- The sealed tube of an underwater gripper arm; it houses the gear motor and hangs the arm from the vehicle.
- Datum: the tube's axis and front end.
- Both ends: plugs with an M27 × 1 thread and a 27.95 mm O-ring land reach 14 mm in. The tube is 104 mm long.
- Inside: a motor 25 mm across and its 25.6 mm flange.
- Hanger: a fork with an M4 bolt, 19 mm back and 27 mm up. Its slot is 6.05 mm wide, with a 0.5 mm serrated washer each side; its floor is 5.55 mm from the bolt. The fork leans back from square by 20 degrees with the arm level and 35 with the arm fully down. The arm stops itself at both.
- Below: a 4 mm key plate to port and two 12 mm zinc anodes to starboard share two M3 bolts, 14 and 48 mm back, 25 mm down.
- Load: 5.1 N m about the M4 bolt, pressing the arm down (3.2 from full thrust on the jaws, 1.9 from the payload); 0.8 MPa; sea water.
- 120 a year.

Welding a lug onto so thin a tube would soften the lug and warp the threads beside it. Tube, lug and keel are therefore one piece of 6061-T6: turned from bar with a flange left standing, from which the fins are milled. It is anodised against the sea.

The tube is 31 mm outside and 26 inside, 0.2 mm clear of the motor's flange all round. At the O-ring lands the wall falls to 1.5 mm, where the pressure gives 0.8 × 15.5/1.5 = 8 MPa.

Lug and keel are 5 mm thick, to suit the fork and its washers. The lug's crown has a radius of 5.5 mm and two flats, at 20 and 35 degrees; these meet the fork's floor and are the stops. Rounded roots lead both fins into the tube.

The keel reaches 30 mm below the axis. Shallow spots round its holes are left bare, so the zinc touches metal. Sideways the thin lug is the weak point in a hard knock.

CAD program (build123d, mm):

```python
"""Arm body. Tube, lug and keel in one, so that no weld softens the lug or warps the threads."""

import math
from build123d import *

ARM_ANODE = (12, 4)
ANODE_SEAT_DEEP = 0.2
FINE = 1
LAND = 5.5
SPIGOT = 14
ARM_DIP_RANGE = (0, 15)
ARM_D = 31
ARM_FROM = 59
ARM_LONG = 104
ARM_THREAD = 27
STRUT_LEAN = 20
FORK_HOLE = 4.1
LUG_AT, LUG_UP, LUG_R, FIN_T = 78, 27, 5.5, 5
FIN_ROOT_R, LUG_FOOT_R, LUG_PAD_UP = 5.5, 3.5, 16  # lug and keel blend into the tube with the cutter's radius
KEEL_SPAN, KEEL_DOWN, KEEL_R, KEEL_SCREWS, KEEL_SCREW_DOWN = (68, 112), 30, 3, (73, 107), 25
CLEAR = {2: 2.4, 2.5: 2.9, 3: 3.4, 4: 4.5, 5: 5.5, 6: 6.6}
COARSE = {2: 0.4, 2.5: 0.45, 3: 0.5, 4: 0.7, 5: 0.8, 6: 1, 10: 1.5}


def sin(degrees):
    return math.sin(math.radians(degrees))


def cos(degrees):
    return math.cos(math.radians(degrees))


def tan(degrees):
    return math.tan(math.radians(degrees))


ARM_R = ARM_D / 2
X = Vector(1, 0, 0)
Z = Vector(0, 0, 1)
BASE = (Align.CENTER, Align.CENTER, Align.MIN)


def at(origin, z, x=None):
    """The place whose z axis points along z."""
    return Plane(origin=origin, x_dir=x, z_dir=z).location


def outline(*points, plane=Plane.XZ):
    """A closed sketch. A point's third number is the radius of the arc that leads to it, positive clockwise."""
    with BuildSketch(plane) as sketch:
        with BuildLine():
            for start, end in zip(points, points[1:] + points[:1]):
                if len(end) == 3:
                    RadiusArc(start[:2], end[:2], end[2])
                else:
                    Line(start[:2], end)
        make_face()
    return sketch.sketch


def rod(d, start, end, mode=Mode.ADD):
    with Locations((0, 0, start)):
        Cylinder(d / 2, end - start, align=BASE, mode=mode)


def hole(d, mouth, into, depth, tap_depth=0, pitch=None):
    """A hole from its mouth; with tap_depth, d is its thread."""
    pitch = pitch or COARSE.get(d)
    thread = {"tap": d, "pitch": pitch, "tap_depth": tap_depth, "d": round(d - pitch, 2)} if tap_depth else {}
    return {"d": d, "at": Vector(mouth), "along": Vector(into), "depth": depth, **thread}


def drill(holes):
    for each in holes:
        with Locations(at(each["at"], each["along"])):
            Cylinder(each["d"] / 2, each["depth"], align=BASE, mode=Mode.SUBTRACT)
            if "tap" in each:
                Cylinder(each["tap"] / 2, each["tap_depth"], align=BASE, mode=Mode.SUBTRACT)


def sealed_mouth(outer, thread):
    """Female half of the sealed screw joint, from the tube's end at z = 0 inward."""
    r = thread / 2
    return [(outer / 2, 0), (r + 0.9, 0), (r + 0.5, 1), (r + 0.5, LAND + 0.5), (r, LAND + 1), (r, SPIGOT + 2), (r - FINE / 2, SPIGOT + 2)]


def sealed_tube(outer, thread, long):
    mouth = sealed_mouth(outer, thread)
    return outline(*mouth, *[(radius, long - z) for radius, z in reversed(mouth)])


FIN_FROM, FIN_TO, LUG_EYE = (z - ARM_FROM for z in (*KEEL_SPAN, LUG_AT))
FIN_SIDE = Plane((0, 0, 0), x_dir=Z, z_dir=-X)
KEEL_HOLES = [(z - ARM_FROM, -KEEL_SCREW_DOWN) for z in KEEL_SCREWS]


def arm_section(top):
    """The tube with its two fins, seen from the end, up to this height."""
    with BuildSketch(Plane.XY.offset(FIN_FROM)) as section:
        Circle(ARM_R)
        Rectangle(FIN_T, 4 * KEEL_DOWN)
        fillet([corner for corner in section.vertices() if 1 < abs(corner.Y) < ARM_R], FIN_ROOT_R)
        with Locations((0, -KEEL_DOWN)):
            Rectangle(2 * ARM_D, KEEL_DOWN + top, align=(Align.CENTER, Align.MIN), mode=Mode.INTERSECT)
    return section.sketch


def lug_side():
    """The two flats beside the lug's crown meet the fork's floor."""
    level, steep = (STRUT_LEAN + dip for dip in ARM_DIP_RANGE)
    foot, blend = LUG_PAD_UP - LUG_UP, LUG_FOOT_R * tan(steep / 2)
    heel = (LUG_R - foot * cos(steep)) / sin(steep)
    front = [(-LUG_R - LUG_FOOT_R, foot), (-LUG_R, foot + LUG_FOOT_R, -LUG_FOOT_R)]
    crown = [(-LUG_R, LUG_R * (1 + sin(level)) / cos(level)), (LUG_R * sin(level), LUG_R * cos(level)), (LUG_R * sin(steep), LUG_R * cos(steep), LUG_R)]
    back = [(heel - blend * cos(steep), foot + blend * sin(steep)), (heel + blend, foot, -LUG_FOOT_R)]
    return outline(*[(LUG_EYE + z, LUG_UP + y, *arc) for z, y, *arc in front + crown + back], plane=FIN_SIDE)


with BuildPart() as body:
    extrude(arm_section(LUG_PAD_UP), FIN_TO - FIN_FROM, dir=Z)
    fillet(body.edges().filter_by(Axis.X).group_by(Axis.Y)[0], KEEL_R)
    rod(ARM_THREAD + 2, 0, ARM_LONG, Mode.SUBTRACT)
    revolve(sealed_tube(ARM_D, ARM_THREAD, ARM_LONG), Axis.Z)
    extrude(lug_side(), FIN_T / 2, both=True)
    drill([hole(FORK_HOLE, (FIN_T / 2, LUG_UP, LUG_EYE), -X, FIN_T)])
    drill(hole(CLEAR[3], (FIN_T / 2, y, z), -X, FIN_T) for z, y in KEEL_HOLES)
    drill(hole(ARM_ANODE[0] + 1, (FIN_T / 2 - ANODE_SEAT_DEEP, y, z), X, FIN_T) for z, y in KEEL_HOLES)  # bare seats of the anodes

result = body.part
```
